This upper shell closes an airboat's hull, forms its cockpit and carries its equipment. In mm: centreline x 0, transom y 0 (bow negative), keel z 0.

- Hull rim: y −2 to −422, x ±88.5, widening to ±92 at the bow, z 37.7, rising 6.3° ahead of y −291, dipping to 21.7 over x ±54 at the transom.
- Hull screw bosses: top z 13 at (±81, −10.5/−141.5/−273) and (±18.5, −9.5); bow (±84, −405), z 45.6, and (0, −413.5), z 46.5.
- Sealant: 0.8 mm on the hull rim, and a collar round each hull screw boss.
- Cage pins, 4.5 × 8, shoulders z 40.5: (±76, −27/−89), cross-screwed; (±34, −123).
- Floor z 24: motor-stand screws (±47.5, −23/−43); rod-guide screws (−24.5/−9.5, −68).
- Equipment plate 63 × 101, underside z 21, centre y −204, screws x ±28; servo hangs to z 6.6.
- Its cover seals at z 42; M3 screws (0, −155/−253).
- Aft seals: 10 mm hole (x −19, z 32.5), 12 mm (18, 33).

Thrust: 9.5 N at z 108. Fresh water, 0–45 °C. 3,000 yearly.

One ABS injection moulding joins cockpit, equipment well and sockets, so no glued joint lies between them. Walls are 1.5 mm, with draft.

The well is 65 × 103 mm at its rim. Its floor at z 5.7 leaves 0.9 mm under the servo, and its coaming rises to z 42 for the cover's seal. Ledges and two bosses carry the plate.

Cage sockets have a 5 mm bore. The 0.3 mm or more round each pin lets all six drop in together; the cross screws then take up the play in four of them.

The thrust makes 9.5 × 84 = 800 N mm at the floor. Two pairs of stand screws, 20 mm apart, share it at 20 N a screw. Their pilots are 7.5 mm deep in blind bosses, so water can't follow them into the hull.

Hollow pillars reach down to the hull's low bosses along the sides and the transom. A notch 106 mm wide in the transom, level with the floor, drains the cockpit.

The model, in FreeCAD:

```python
"""Deck."""

import math

import FreeCAD as App
import Part
from FreeCAD import Vector

WALL = 1.5
DRAFT = 1
RIB, THIN_RIB = 1, 0.9
INSIDE_R = 0.8  # where two walls meet; their outside has one wall more
GUNWALE = 40
HALF_BEAM, BOW_HALF_BEAM = 90.5, 94.8
KNUCKLE_Y, BOW_CORNER_Y, STEM_Y = -291, -415.5, -425
CORNER_R, STEM_R, KNUCKLE_R = 8, 120, 150
SHEER_ANGLE = 6.3
SKIRT, RIM_R = 6.5, 2.5
FLOOR = 24
COCKPIT_HALF, COCKPIT_AFT, COCKPIT_FORE = 73, -16, -281
COCKPIT_LEAN, COCKPIT_FORE_LEAN, COCKPIT_R = 16, 26, 2
NOTCH_HALF, NOTCH_LEAN, NOTCH_R = 53, 27, 4
SIDE_SCREWS = [(side * 81, y) for y in (-10.5, -141.5, -273) for side in (-1, 1)]
BOW_SCREWS = [(-84, -405), (84, -405), (0, -413.5)]
RIM_SCREWS = SIDE_SCREWS + BOW_SCREWS
RECESS_D, RECESS_DEEP, PAD_D = 4.8, 2, 7
BOW_RECESS_DEEP = 5.5  # it keeps the hull's bow bosses short enough to core
LOW_BOSS, PILLAR_D, PILLAR_BORE, PILLAR_STEP, TIE_RIB_L = 13, 5.6, 3, 30, 8  # along the sides and the transom, hollow pillars of the deck reach down to low bosses of the hull
TAP_PILOT = 1.7
TAP_CLEAR = 2.6
BOSS_D = 4.4
FLOOR_PILOT_DEEP = 7.5
M3 = 3
INSERT_D, INSERT_L = 4, 4
WELL_Y, WELL_W, WELL_L, WELL_R = -204, 65, 103, 2
COAMING, WELL_FLOOR, WELL_FLOOR_T = 42, 5.7, 2.2
POST_D, POST_Y, POST_BLEND, PLATE_SCREW_X = 7, 49, 1, 28
LEDGE_Y, LEDGE_W = 40, 4
PLATE_Z = 21
PLATE_T = 1.5
PLATE_TOP = PLATE_Z + PLATE_T
GROMMET_X = 18
GROMMET_Z = 33
GROMMET_HOLE = 12
BELLOWS_HOLE = 10
BELLOWS_INBOARD = 2  # its hole lies in the middle of the pushrod's swing
CONSOLE_W = 73.5
CONSOLE_L = 111.5
HOOP_R = 76
MID_HOOP_Y = -89
REAR_HOOP_Y = -27
NOSE_R = 34
NOSE_Y = -123
SOCKET_TOP = 40.5
SOCKET_D = 8
SOCKET_BORE, SOCKET_MOUTH = 5, 6  # ISO 273 medium on the spigots, so that all six feet drop in at once
FOOT_SCREW_Z = 36.5
FOOT_PAD = 4.4
FOOT_PAD_W = 3.6
REAR_FOOT_ANGLE, MID_FOOT_ANGLE, FOOT_TILT = 50, 65, 10  # each axis rises forward, clear over the coaming and the foredeck
CAGE_CLEAR = 2
STAND_Y = -33
BRACKET_SCREW_X, BRACKET_SCREW_PITCH = 47.5, 20
SERVO_X = -8
SERVO_Y = -172
HORN_R, HORN_T, HORN_TOP = 13, 1.5, 15
BALL_STAND = 3.5
GUIDE_Y = -68
GUIDE_PITCH = 15
RUDDER_X = 36.5
RUDDER_Y = 9
RUDDER_FOOT = 34
TILLER_ARM = 19.5
TRANSOM_SCREW = (18.5, -9.5)
HORN_BALL = (SERVO_X - HORN_R, SERVO_Y, PLATE_TOP + HORN_TOP - HORN_T - BALL_STAND)
TILLER_BALL = (TILLER_ARM - RUDDER_X, RUDDER_Y, RUDDER_FOOT - BALL_STAND)
SIDES = (-1, 1)
FAR, UNDER = 130, -40  # beyond the boat's side, and below its keel


def slope(angle):
    return math.tan(math.radians(angle))


def deck_height(y):
    return GUNWALE + max(KNUCKLE_Y - y, 0) * slope(SHEER_ANGLE)


def together(shapes):
    """All the shapes as one."""
    return shapes[0].multiFuse(shapes[1:])


def floor_edges(shape):
    """The edges round the lowest face."""
    return min(shape.Faces, key=lambda f: f.CenterOfMass.z).Edges


def rod(a, b, d, end_d=None):
    """A round bar from a to b, tapered if it has a second diameter."""
    base = Vector(a)
    way = Vector(b) - base
    if end_d:
        return Part.makeCone(d / 2, end_d / 2, way.Length, base, way)
    return Part.makeCylinder(d / 2, way.Length, base, way)


def boss(x, y, root, tip, d, draft=DRAFT):
    """An upright boss, d across at its tip and wider at its root by the draft."""
    return rod((x, y, root), (x, y, tip), d + 2 * abs(tip - root) * slope(draft), d)


def rounded_outline(corners, at, grow=0):
    """A wire through corners (u, v, radius), moved out by grow and put in space by at; a corner with no radius stays sharp."""
    turn = sum(a[0] * b[1] - b[0] * a[1] for a, b in zip(corners, corners[1:] + corners[:1]))
    corners = corners if turn > 0 else corners[::-1]
    points = [Vector(c[0], c[1], 0) for c in corners]
    bends = []
    for i, (_, _, *radius) in enumerate(corners):
        come = (points[i] - points[i - 1]).normalize()
        go = (points[(i + 1) % len(points)] - points[i]).normalize()
        corner = points[i] + Vector(come.y + go.y, -come.x - go.x, 0) * (grow / (1 + come.dot(go)))
        if radius:
            r = radius[0] + (grow if come.cross(go).z > 0 else -grow)
            half = come.getAngle(go) / 2
            inward = (go - come).normalize()
            setback = r * math.tan(half)
            bend = [corner - come * setback, corner + inward * (r / math.cos(half) - r), corner + go * setback]
        else:
            bend = [corner]
        bends.append([at(p.x, p.y) for p in bend])
    edges = []
    for bend, following in zip(bends, bends[1:] + bends[:1]):
        if len(bend) == 3:
            edges.append(Part.Arc(*bend).toShape())
        edges.append(Part.LineSegment(bend[-1], following[0]).toShape())
    return Part.Wire(edges)


def mirrored(half):
    """The corners of one side, followed by those of the other."""
    return half + [(-x, *rest) for x, *rest in half[::-1] if x]


def rectangle(x, y, length, width, *radius):
    """The corners of a rectangle with its middle at x, y."""
    return [(x + i * length / 2, y + j * width / 2, *radius) for i, j in ((-1, -1), (1, -1), (1, 1), (-1, 1))]


def leaning_prism(corners, level, low, high, lean):
    """A prism from low to high whose outline is corners at level; it narrows upward by lean."""
    wires = [rounded_outline(corners, lambda x, y, z=z: Vector(x, y, z), (level - z) * slope(lean)) for z in (low, high)]
    return Part.makeLoft(wires, True, True)


def across(corners):
    """A side profile (y, z, radius) drawn right across the boat."""
    return Part.Face(rounded_outline(corners, lambda y, z: Vector(-FAR, y, z))).extrude(Vector(2 * FAR, 0, 0))


def along(corners, aft, fore):
    """A cross section (x, z, radius) drawn forward from aft to fore."""
    return Part.Face(rounded_outline(corners, lambda x, z: Vector(x, aft, z))).extrude(Vector(0, fore - aft, 0))


def plan(inset):
    """The boat's outline from above, moved in by inset."""
    radius = CORNER_R - inset
    return mirrored([(HALF_BEAM - inset, -inset, radius), (HALF_BEAM - inset, KNUCKLE_Y, KNUCKLE_R + inset),
                     (BOW_HALF_BEAM - inset, BOW_CORNER_Y + inset, radius), (0, STEM_Y + inset, STEM_R - inset)])


def sheer_line(drop, aft):
    """The deck's top line from the side, lowered by drop, with all that lies under it."""
    top, end = GUNWALE - drop, STEM_Y - 45
    return [(aft, UNDER), (aft, top), (KNUCKLE_Y, top, KNUCKLE_R + drop), (end, deck_height(end) - drop), (end, UNDER)]


def below_sheer(drop):
    """All that lies lower than drop under the deck's top line and under the notch in the transom."""
    top, sill, joint = GUNWALE - drop, FLOOR - drop, COCKPIT_AFT - 5
    foot = NOTCH_HALF + drop * slope(45 - NOTCH_LEAN / 2)
    lip = foot + (top - sill) * slope(NOTCH_LEAN)
    notched = along(mirrored([(FAR, UNDER), (FAR, top), (lip, top, max(NOTCH_R - drop, 1)), (foot, sill, NOTCH_R + drop)]), 45, joint)
    return across(sheer_line(drop, joint)).fuse(notched).removeSplitter()


def is_side(face):
    """Whether the face has the draft of the boat's sides."""
    u0, u1, v0, v1 = face.ParameterRange
    normal = face.normalAt((u0 + u1) / 2, (v0 + v1) / 2)
    return abs(abs(normal.z) - math.sin(math.radians(DRAFT))) < 1e-3


def deck_body(inset):
    """The solid under the deck's skin, inset below its show face."""
    sill, top = FLOOR - inset, GUNWALE + 5
    rise, grow = top - sill, inset * slope(45 - COCKPIT_LEAN / 2)
    half, aft, fore = COCKPIT_HALF + grow, COCKPIT_AFT + grow, COCKPIT_FORE - grow

    cockpit = along(mirrored([(half, sill), (half + rise * slope(COCKPIT_LEAN), top)]), 0, KNUCKLE_Y - 10)
    cockpit = cockpit.common(across([(aft, sill), (aft + rise * slope(COCKPIT_LEAN), top), (fore - rise * slope(COCKPIT_FORE_LEAN), top), (fore, sill)]))
    cockpit = cockpit.makeFillet(COCKPIT_R + 1 + inset, [e for e in cockpit.Edges if e.BoundBox.ZLength > 1])
    cockpit = cockpit.makeFillet(INSIDE_R + inset, floor_edges(cockpit))

    top_side = across(sheer_line(inset, 10)).cut(cockpit)
    mouth = [e for e in top_side.Edges if e.BoundBox.XMax < HALF_BEAM and e.CenterOfMass.x > -HALF_BEAM and e.CenterOfMass.z > GUNWALE - inset - 0.1]
    top_side = top_side.makeFillet(COCKPIT_R - inset, mouth)

    body = leaning_prism(plan(inset), GUNWALE - SKIRT, 10, 60, DRAFT).common(below_sheer(inset))
    edges = [e for f in body.Faces if is_side(f) for e in f.Edges if e.CenterOfMass.z > 11]
    body = body.makeFillet(RIM_R - inset, [e for e in edges if sum(e.isSame(other) for other in edges) == 1])
    return body.common(top_side).removeSplitter()


def below_skirt():
    """All that lies under the deck's skirt and outside it."""
    return below_sheer(SKIRT).cut(leaning_prism(plan(2 * WALL), GUNWALE - SKIRT, UNDER - 1, 60, DRAFT))


def rim_seat(y):
    """Height of the face that a rim screw's head bears on."""
    return deck_height(y) - (RECESS_DEEP if y > KNUCKLE_Y else BOW_RECESS_DEEP)


TRANSOM_SCREWS = [(side * TRANSOM_SCREW[0], TRANSOM_SCREW[1]) for side in SIDES]
PILLARS = [(x, y, rim_seat(y) - WALL, PILLAR_STEP) for x, y in SIDE_SCREWS] + [(x, y, FLOOR - WALL, FLOOR - WALL) for x, y in TRANSOM_SCREWS]  # place, root, and where the bore widens


def tie_rib(x, y, root, tip):
    """A rib from the axis of a boss, inboard to the wall beside it."""
    middle_x = x - math.copysign(TIE_RIB_L / 2, x)
    return leaning_prism(rectangle(middle_x, y, TIE_RIB_L, THIN_RIB), tip, tip, root, -DRAFT / 2)


def foot_screws(y, angle):
    """Both feet of a main hoop, each with the way that its screw's head faces: inboard, forward by angle, and a little up."""
    turn = math.radians(angle)
    return [(Vector(side * HOOP_R, y, FOOT_SCREW_Z), Vector(-side * math.cos(turn), -math.sin(turn), slope(FOOT_TILT)).normalize()) for side in SIDES]


REAR_FEET, MID_FEET = foot_screws(REAR_HOOP_Y, REAR_FOOT_ANGLE), foot_screws(MID_HOOP_Y, MID_FOOT_ANGLE)
SOCKETS = [(side * x, y) for x, y in ((HOOP_R, REAR_HOOP_Y), (HOOP_R, MID_HOOP_Y), (NOSE_R, NOSE_Y)) for side in SIDES]
BRACKET_SCREWS = [(side * BRACKET_SCREW_X, STAND_Y + end * BRACKET_SCREW_PITCH / 2) for side in SIDES for end in SIDES]
GUIDE_SCREWS = [(TILLER_BALL[0] + side * GUIDE_PITCH / 2, GUIDE_Y) for side in SIDES]
FLOOR_SCREWS = BRACKET_SCREWS + GUIDE_SCREWS
POSTS = [(0, WELL_Y + end * POST_Y) for end in SIDES]
PLATE_SCREWS = [(side * PLATE_SCREW_X, WELL_Y) for side in SIDES]
WELL_AFT = WELL_Y + WELL_L / 2
GROMMET_PORT, BELLOWS_PORT = (GROMMET_X, GROMMET_Z), (HORN_BALL[0] + BELLOWS_INBOARD, HORN_BALL[2])


def well_outline(grow):
    """The well's corners at the top of the coaming, moved out by grow."""
    return rectangle(0, WELL_Y, WELL_W + 2 * grow, WELL_L + 2 * grow, WELL_R + grow)


def well_tub(grow, top=COAMING, rounded=True):
    """The room in the equipment well up to top, grown by grow at its walls, and in proportion at its thicker floor."""
    tub = leaning_prism(well_outline(grow), COAMING, WELL_FLOOR - grow * WELL_FLOOR_T / WALL, top, -DRAFT)
    return tub.makeFillet(INSIDE_R + grow, floor_edges(tub)) if rounded else tub


def post_outline(end, z):
    """A post's outline at height z: round toward the well, and open into the end wall."""
    r = POST_D / 2 + (COAMING - z) * slope(DRAFT / 2)
    y, far = WELL_Y + end * POST_Y, WELL_Y + end * (POST_Y + POST_D)
    a, b, c, d = Vector(-r, far, z), Vector(-r, y, z), Vector(r, y, z), Vector(r, far, z)
    return Part.Wire([Part.LineSegment(a, b).toShape(), Part.Arc(b, Vector(0, y - end * r, z), c).toShape(),
                      Part.LineSegment(c, d).toShape(), Part.LineSegment(d, a).toShape()])


def well_room():
    """The well, less its two posts: each is joined to the end wall over its whole width, and blends into wall and floor."""
    room = well_tub(0, rounded=False)
    for end in SIDES:
        room = room.cut(Part.makeLoft([post_outline(end, 0), post_outline(end, COAMING)], True, True))
    upright = [e for e in room.Edges if e.BoundBox.ZLength > WALL]
    room = room.makeFillet(POST_BLEND, [e for e in upright if abs(e.CenterOfMass.x) < POST_D and abs(e.CenterOfMass.y - WELL_Y) > POST_Y + 1])
    return room.makeFillet(INSIDE_R, floor_edges(room))


def on_well_foot(edge):
    """Whether the well's wall meets the cockpit floor at this edge, above it or below."""
    x, y, z = edge.CenterOfMass
    return abs(x) < CONSOLE_W / 2 and abs(y - WELL_Y) < CONSOLE_L / 2 and min(abs(z - FLOOR), abs(z - FLOOR + WALL)) < 1e-3


def well_ports(aft):
    """The holes for the leads and the pushrod, through the aft wall of the well."""
    return [rod((x, WELL_AFT - 1, z), (x, aft, z), d) for (x, z), d in ((GROMMET_PORT, GROMMET_HOLE), (BELLOWS_PORT, BELLOWS_HOLE))]


def foot_pad(at, way):
    """A rib up the side of a socket, with a flat square to its screw."""
    grow = (FOOT_SCREW_Z - FLOOR + WALL) * slope(DRAFT / 2)
    length, half = FOOT_PAD + FOOT_PAD_W * way.z + grow, FOOT_PAD_W / 2 + grow
    ahead = Vector(way.x, way.y, 0).normalize()
    aside = Vector(-ahead.y, ahead.x, 0)
    corners = [at + ahead * a + aside * b for a, b in ((0, -half), (length, -half), (length, half), (0, half))]
    pad = leaning_prism([(p.x, p.y) for p in corners], FLOOR - WALL, FLOOR - WALL, SOCKET_TOP, DRAFT / 2)
    flat = at + way * FOOT_PAD
    return pad.cut(rod(flat, flat + way * FOOT_PAD, 40))


deck = deck_body(0).cut(deck_body(WALL)).cut(below_skirt())

# Equipment well: a coaming above the floor and a closed tub below it
deck = deck.fuse(leaning_prism(well_outline(WALL), COAMING, FLOOR - WALL / 2, COAMING, DRAFT))
deck = deck.fuse(well_tub(WALL, top=FLOOR - WALL / 2)).removeSplitter()
deck = deck.makeFillet(INSIDE_R, [e for e in deck.Edges if on_well_foot(e)])
deck = deck.cut(well_room())
furniture = [boss(x, y, 0, PLATE_Z, BOSS_D, DRAFT / 2) for x, y in PLATE_SCREWS]
for y in (WELL_Y - LEDGE_Y, WELL_Y, WELL_Y + LEDGE_Y):  # ledges under the plate
    for side in SIDES:
        ledge = rectangle(side * WELL_W / 2, y, 2 * LEDGE_W, RIB + 0.3)
        furniture.append(leaning_prism(ledge, WELL_FLOOR - 1, WELL_FLOOR - 1, PLATE_Z, DRAFT / 2))
deck = deck.fuse(together(furniture).common(well_tub(WALL / 2))).removeSplitter()
deck = deck.cut(together([rod((x, y, COAMING), (x, y, COAMING - INSERT_L), INSERT_D) for x, y in POSTS]))
deck = deck.cut(together([boss(x, y, COAMING, WELL_FLOOR + 1, M3 + 0.1, DRAFT / 2) for x, y in POSTS]))
deck = deck.cut(together([boss(x, y, PLATE_Z, WELL_FLOOR + 1, TAP_PILOT - 0.2, DRAFT / 2) for x, y in PLATE_SCREWS]))
deck = deck.cut(together(well_ports(WELL_AFT + 3)))

# Sockets for the cage's feet, drafted away from the wall that they pass through
middle = deck_body(WALL / 2)
deck = deck.fuse(together([boss(x, y, FLOOR - WALL, SOCKET_TOP, SOCKET_D, DRAFT / 2) for x, y in SOCKETS]).cut(middle))
deck = deck.fuse(together([foot_pad(*foot) for foot in REAR_FEET + MID_FEET]).cut(middle))
undersides = [boss(x, y, GUNWALE, FLOOR - WALL / 3, SOCKET_D + 0.8) for x, y in SOCKETS if abs(x) > COCKPIT_HALF]
pads = [boss(x, y, deck_height(y) + 1, rim_seat(y) - WALL, PAD_D) for x, y in RIM_SCREWS]
deck = deck.fuse(together(undersides + pads).common(middle))
deck = deck.fuse(together([boss(x, y, root + WALL / 2, LOW_BOSS, PILLAR_D, DRAFT / 2) for x, y, root, _ in PILLARS]))
tie_ribs = [tie_rib(x, y, rim_seat(y) - WALL / 2, FLOOR + WALL) for x, y in SIDE_SCREWS if y < COCKPIT_AFT]
deck = deck.fuse(together(tie_ribs).common(middle)).removeSplitter()
deck = deck.cut(together([boss(x, y, LOW_BOSS, step, PILLAR_BORE, DRAFT / 2) for x, y, _, step in PILLARS]))
deck = deck.cut(together([boss(x, y, GUNWALE + 1, FLOOR + WALL, SOCKET_BORE, DRAFT / 2) for x, y in SOCKETS]))
deck = deck.cut(together([rod((x, y, SOCKET_TOP - 1), (x, y, SOCKET_TOP), SOCKET_BORE, SOCKET_MOUTH) for x, y in SOCKETS]))

# Sunk seats of the rim screws
deck = deck.cut(together([boss(x, y, deck_height(y) + 1, rim_seat(y), RECESS_D, DRAFT / 2) for x, y in RIM_SCREWS]))
deck = deck.cut(together([rod((x, y, rim_seat(y)), (x, y, rim_seat(y) - GUNWALE + PILLAR_STEP), TAP_CLEAR) for x, y in RIM_SCREWS]))

# These two draw the deck down on the transom
deck = deck.cut(together([rod((x, y, FLOOR), (x, y, FLOOR - 2 * WALL), TAP_CLEAR) for x, y in TRANSOM_SCREWS]))

# Blind bosses under the floor keep the hull closed
deck = deck.fuse(together([boss(x, y, FLOOR - WALL / 2, FLOOR - FLOOR_PILOT_DEEP - WALL, BOSS_D) for x, y in FLOOR_SCREWS]))
deck = deck.cut(together([rod((x, y, FLOOR), (x, y, FLOOR - FLOOR_PILOT_DEEP), TAP_PILOT) for x, y in FLOOR_SCREWS]))

deck = deck.cut(together([rod(at, at + way * (FOOT_PAD + 1), CAGE_CLEAR) for at, way in REAR_FEET + MID_FEET]))

result = deck.removeSplitter()
Part.show(result)
```
